- Hinge between a hoist's lowering lever and the two thin links that push it to open the rope grips.
- The lever is 11 mm thick at this pin and has a 6 mm hole. A boss close by is 13 mm thick, and the links sweep past it, one on each side.
- Links: mild steel, 2.5 mm thick, with 4 mm holes.
- Push: 330 N at most, shared by both links. It comes from a hand's 250 N along a slide, from which the links lean by up to 41°.
- Nothing may reach more than 14 mm from the lever's mid-plane.
- The joint stays together for the life of the hoist. 1,200 a year; oiled, outdoors.

A permanent joint with 165 N on each side can be a small rivet. Each 3.96 mm end sees only 13 MPa in shear, so mild steel S235 is enough, and it spreads without cracking. The pin is turned from 7 mm bar and zinc plated before riveting.

The middle is 5.9 mm thick, to turn in the lever's 6 mm hole. Its length comes from the boss, not from the lever at the pin: the shoulders stand 13.5 mm apart, which holds each link 0.25 mm clear of the 13 mm boss. Without shoulders the riveting would squeeze the links against the lever and lock the hinge.

The ends are upset to heads 5.8 mm across and 1 mm high. The whole pin then reaches 10.25 mm from the mid-plane, well inside the room.

The model, in FreeCAD:

```python
"""Link pin."""

import FreeCAD as App
import Part
from FreeCAD import Vector

GAP = 0.25
PLAY = 0.1
STUB_T = 13
PUSH_T = 2.5
LINK_PIN_D = 6
LINK_PIN_END_D = 4
PUSH_LAYER = STUB_T / 2 + GAP


def turned(*outline):
    """A round piece on the z axis, from its (radius, z) outline."""
    points = [Vector(r, 0, z) for r, z in outline]
    face = Part.Face(Part.makePolygon(points + points[:1]))
    return face.revolve(Vector(0, 0, 0), Vector(0, 0, 1), 360)


LINK_PIN, LINK_HEAD = [(LINK_PIN_D - PLAY, PUSH_LAYER), (LINK_PIN_END_D - 0.04, PUSH_LAYER + PUSH_T)], (5.8, 1)


def riveted(steps, *head):
    """A shouldered pin whose ends are upset; head is their outline."""
    (body, shoulder), (d, _) = steps
    half = [(body / 2, shoulder), (d / 2, shoulder), *head, (0, head[-1][1])]
    return turned(*half, *[(r, -z) for r, z in reversed(half)])


(d, end), (head, high) = LINK_PIN[1], LINK_HEAD

result = riveted(LINK_PIN, (d / 2, end), (head / 2, end), (head / 2 - 0.5, end + high))
Part.show(result)
```
